This shaft carries a hoist motor's rotor, drives three planets and takes two brakes. z runs back from the planets' front faces.

- Planets: 37 teeth, module 1, 20 degrees, z 0 to 10, on a 27 mm radius
- Ball bearings: bore 20 at z 21.4 to 28.4; bore 15 at z 65.4 to 72.4
- Rotor hub: bore 20, z 31.4 to 62.4, 6 mm key
- Holding brake: bore 14, z 75.4 to 93.4, 5 mm key
- Lip seal: 14 mm, z 112.3 to 119.3
- Centrifugal brake: bore 12, z 135.4 to 149.4, then a 25 mm spacer and a fan, bore 12, to z 189.4; a 4 mm key each

The front bearing goes on over the planets' end. The holding brake grips with 5 N m; the centrifugal one gives 2.4 N m at 3,700 rpm. Everything behind the seal is out in the rain. 200 a year.

The planets' circle leaves 2 × 27 - 37 = 17 teeth for the driving gear. Its root is only 14.5 mm across, too little for a bore and a key, so the teeth are cut on the shaft itself. Their tips measure 19 mm and pass through the 20 mm bearing. The 14 mm neck behind them lets the hob run out.

A 23.5 mm collar parts front bearing and rotor hub. From there the seats step down, 20, 15, 14 and 12 mm, so each part slides on from the tail. The step up to 14 mm at z 135.4 has only a 0.3 mm chamfer, which can nick the seal's lip, so the seal must go on over a thin mounting sleeve. A groove at z 189.5 takes a circlip behind the fan.

If the holding brake closes at 3,700 rpm, both brakes' 5 + 2.4 = 7.4 N m passes a 14 mm section with a keyway 3 mm deep. Counted as 11 mm round, that is 28 MPa, so stiffness and fits set the sizes, not strength.

Teeth and seal track need a hard surface: 16MnCr5, turned, keyed, hobbed, case-hardened and ground. A tail of bare steel would rust in the rain. Grease is barred there: the spinning shaft would fling it onto the centrifugal brake's linings, and the brake would lose grip. So the ground shaft gets 25 µm of electroless nickel from z 110 to the tail's end, and is masked ahead of that. The program's sizes are those over the nickel. To keep the fits, the steel under it is cut 25 µm deeper: 13.93 and 11.93 mm across, with keyways 4.05 mm and a circlip groove 1.15 mm wide. The nickel starts ahead of the seal because rain reaches the lip, at z 117, and rust there would wear it. As plated it has about 500 HV, hard enough for a lip at 2.7 m/s. A bake at 150 °C then drives out the hydrogen, which could crack the hard case.

CAD program (CadQuery, mm):

```python
"""Motor shaft."""

import math
import cadquery as cq

MODULE = 1
SUN_TEETH = 17
BACKLASH = 0.08
THRUST_T = 0.5
THRUST_PLAY = 0.1
INPUT_PLANET_W = 10
CARRIER_T = 6
CARRIER_AT = 84
PINION_AT = CARRIER_AT + CARRIER_T + THRUST_T + THRUST_PLAY
PINION_BEARING = 112
TAIL_BEARING = 156
HUB_AT = 122
HUB_L = 31
HUB_KEY_AT = 127
BRAKE_KEY_AT = 167
GOVERNOR_AT = 226
GOVERNOR_L = 14
GOVERNOR_BORE = 12
TAIL_KEYS = (228, 267.5)
TAIL_END = 283
BLOWER_SPACER = (12.2, 16, 25)
BLOWER_HUB = (20, 15)
BLOWER_AT = GOVERNOR_AT + GOVERNOR_L + BLOWER_SPACER[2]


def polar(radius, angle):
    return radius * math.cos(math.radians(angle)), radius * math.sin(math.radians(angle))


def half_section(*corners):
    """(radius, z) round a turned piece, from corners (diameter, z) or (diameter, z, chamfer)."""
    points, out = [cq.Vector(c[0] / 2, c[1]) for c in corners], []
    for k, corner in enumerate(corners):
        near = (points[k - 1], points[(k + 1) % len(points)])
        out += [points[k] + (p - points[k]).normalized() * corner[2] for p in near] if len(corner) > 2 else [points[k]]
    return [(round(p.x, 4), round(p.y, 4)) for p in out]


def turned(section):
    return cq.Workplane("XZ").polyline(section).close().revolve(360, (0, 0), (0, 1))


def teeth_outline(teeth):
    """Involute teeth of 20 degrees, the first on +x."""
    pitch = MODULE * teeth / 2
    base = pitch * math.cos(math.radians(20))
    tip, root = pitch + MODULE, pitch - 1.25 * MODULE
    thick = math.pi * MODULE / 2 - BACKLASH

    def involute(r):
        a = math.acos(min(base / r, 1))
        return math.tan(a) - a

    def half(r):
        return math.degrees(thick / 2 / pitch + involute(pitch) - involute(r))

    flank = (base, (2 * base + tip) / 3 + 0.15 * MODULE, tip)
    step = 360 / teeth
    outline = cq.Workplane("XY").moveTo(*polar(base, -half(base)))
    for k in range(teeth):
        at = k * step
        rise, fall = [polar(r, at - half(r)) for r in flank], [polar(r, at + half(r)) for r in flank[::-1]]
        outline = (
            outline.threePointArc(rise[1], rise[2])
            .lineTo(*fall[0])
            .threePointArc(fall[1], fall[2])
            .lineTo(*polar(root, at + half(base)))
            .lineTo(*polar(root, at + step - half(base)))
            .lineTo(*polar(base, at + step - half(base)))
        )
    return outline.close()


GOVERNOR_CLIP = (BLOWER_AT + BLOWER_HUB[1] + 0.1, 11.5, 1.1)  # DIN 471 groove: from, diameter, width
MOTOR_STEM = [(d, y - PINION_AT, *edge) for d, y, *edge in [(14, PINION_AT + INPUT_PLANET_W), (14, PINION_BEARING - 0.5), (20, PINION_BEARING - 0.5, 0.5), (20, PINION_BEARING + 7), (23.5, PINION_BEARING + 7), (23.5, HUB_AT),
                                                            (20.02, HUB_AT), (20.02, HUB_AT + HUB_L), (19, HUB_AT + HUB_L + 1), (19, TAIL_BEARING), (15.01, TAIL_BEARING), (15.01, TAIL_BEARING + 7.5, 0.4),
                                                            (13.98, TAIL_BEARING + 7.5), (13.98, GOVERNOR_AT, 0.3), (GOVERNOR_BORE - 0.02, GOVERNOR_AT), (GOVERNOR_BORE - 0.02, TAIL_END, 0.3), (0, TAIL_END)]]
MOTOR_KEYS = [(HUB_KEY_AT - PINION_AT, 20, 6, 20, 3.5), (BRAKE_KEY_AT - PINION_AT, 14, 5, 16, 3), *[(y - PINION_AT, GOVERNOR_BORE, 4, 10, 2.5) for y in TAIL_KEYS]]  # from, shaft, width, length, depth; DIN 6885


def make_motor_shaft():  # the first sun is cut on its nose; from z 110 back, sizes are over 0.025 of electroless nickel
    shaft = teeth_outline(SUN_TEETH).extrude(INPUT_PLANET_W)
    shaft = shaft.union(turned(half_section((0, INPUT_PLANET_W), *MOTOR_STEM)))
    for z, d, width, length, deep in MOTOR_KEYS:
        keyway = (
            cq.Workplane("ZY", origin=(d / 2 - deep, 0, z + length / 2))
            .slot2D(length, width)
            .extrude(-width)
        )
        shaft = shaft.cut(keyway)
    groove = make_ring(GOVERNOR_CLIP[1], 2 * GOVERNOR_BORE, GOVERNOR_CLIP[2])
    return shaft.cut(groove.translate((0, 0, GOVERNOR_CLIP[0] - PINION_AT)))


def make_ring(bore, outside, length):
    """A plain ring; here it cuts the circlip's groove."""
    return cq.Workplane("XY").circle(outside / 2).circle(bore / 2).extrude(length)


result = make_motor_shaft()
```
